Sixty of these are needed a year, three for each outdoor rover, to hold a 12.68 mm aluminium tube square to a flat seat so that it can neither turn nor slide. From the tube's axis, two #6-32 screws come through the seat 9.78 mm to either side, from below the hub in two places and from above it in the third, and neighbours leave a circle 30 mm across. The worst load is 110 N sideways on the tube, 87 mm above the seat and at 45 degrees to the line of the screws; the tube must come out again with hand keys.

The tube has to come out, so the hub grips it by friction: a ring with a 12.7 mm bore, a 1 mm slit and one #6 pinch screw 10.6 mm from the axis. It is turned and reamed from 6061-T6 bar, because the grip depends on a round bore, then drilled, tapped and slit.

At 28 mm across it stays inside the 30 mm circle and leaves 1.7 mm of metal between the bore and each seat thread. Those threads go right through, so one hub serves screws from either face.

The load gives 110 x 87 = 9.6 N m at the seat. Taken about the ring's edge, over some 23 mm, that is 410 N on the more heavily loaded screw, or 70 MPa in its core.

The ring is 8 mm thick. That gives more than two diameters of thread, and leaves 0.9 mm on each side of the pinch screw's 6.2 mm counterbore.

The part in OpenSCAD (millimetres):

```openscad
// Tube hub.

$fn = 96;

SMALL_HOLE = 3.7;  // passes a #6 screw
CIRCLE_R = 9.78;
UNC6 = 3.5;
CAP_BORE = 6.2;
SLIT = 1;
PINCH_SEAT = 3;
EDGE = 0.3;
TUBE_BORE = 12.7;
COLLAR_D = 28;
COLLAR_PINCH = 10.6;
HUB_T = 8;
eps = 0.01;

module ring(outer, bore, length, edge = EDGE) {
    r = outer / 2;
    b = bore / 2;
    rotate_extrude()
        polygon([
            [b + edge, 0], [r - edge, 0], [r, edge], [r, length - edge],
            [r - edge, length], [b + edge, length], [b, length - edge], [b, edge]
        ]);
}

HUB_SCREWS = [[0, CIRCLE_R], [0, -CIRCLE_R]];

// A #6 pinch screw along Y across a slit: counterbore, clearance hole and thread.
module pinch(x, z, reach = 20) {
    translate([x, PINCH_SEAT, z])
        rotate([-90, 0, 0])
            cylinder(d = CAP_BORE, h = reach);
    translate([x, 0, z])
        rotate([-90, 0, 0])
            cylinder(d = SMALL_HOLE, h = PINCH_SEAT + eps);
    translate([x, 0, z])
        rotate([90, 0, 0])
            cylinder(d = UNC6, h = reach);
}

module slit(reach, height, width = SLIT) {
    translate([0, -width / 2, -eps])
        cube([reach, width, height + 2 * eps]);
}

difference() {
    ring(COLLAR_D, TUBE_BORE, HUB_T);
    pinch(COLLAR_PINCH, HUB_T / 2);
    slit(COLLAR_D, HUB_T);
    for (spot = HUB_SCREWS)
        translate([spot[0], spot[1], -eps])
            cylinder(d = UNC6, h = HUB_T + 2 * eps);
}
```
